Three leads cross a slit in a robot's cabinet inside a channel, cut along a moving aluminium link. Brushes that seal the slit sweep over the link, and would catch the leads. Cover the channel.

- Channel: 15 mm wide, open at both ends of a link 143.5 mm long. Its floor is 7 mm below the link's face.
- Along both sides runs a ledge 3 mm wide and 1 mm below the face, so the recess is 21 mm across.
- The thickest lead is 5.5 mm.
- Measured from the link's front end, the leads turn out of the channel at 5 to 7 mm and at 119 to 125 mm.
- The brushes rub from 50 to 86 mm.
- The slit's edge passes 2 mm from the link's face.
- A technician must be able to lift the cover to change a lead.
- 200 a year.

Nothing loads this cover but bristles, so 1 mm sheet will do: 5052, laser cut and anodised. It lies flush in the recess, to within its tape's thickness. That keeps the full 2 mm to the slit's edge, gives the brushes no step to catch on, and leaves 6 mm of depth for the 5.5 mm lead.

The width is 20.6 mm, which gives 0.2 mm of play on each side and rests on both ledges. Thin double-sided tape on the ledges holds it, and it peels off for service.

Length is the free choice. It runs from 22 to 110 mm, 88 mm in all. That covers the brushed stretch with at least 24 mm to spare, yet leaves 15 mm at the front and 9 mm at the back for the leads to bend out. The corners are rounded by 1 mm.

CAD program (build123d, mm):

```python
"""Duct lid. Y runs back along the link, whose front end is at y = 36; the link's face is at x = 6, and the channel's middle at z = 0."""

from build123d import *

LIFT_ARM_T = 6
DUCT_LID_W = 21
DUCT_LID_T = 1
DUCT_LID_Y = (58, 146)
HERE = Location()


def span(width, centre=0):
    return centre - width / 2, centre + width / 2


def block(xs, ys, zs, mode=Mode.ADD, r=0, along=Axis.Z, at=HERE):
    """A box between limits, with the edges along one axis rounded."""
    box = Solid.make_box(*(abs(b - a) for a, b in (xs, ys, zs)), Plane((min(xs), min(ys), min(zs))))
    add((box.fillet(r, box.edges().filter_by(along)) if r else box).moved(at), mode=mode)


with BuildPart() as part:
    block((LIFT_ARM_T - DUCT_LID_T, LIFT_ARM_T), DUCT_LID_Y, span(DUCT_LID_W - 0.4), r=1, along=Axis.X)

result = part.part
```
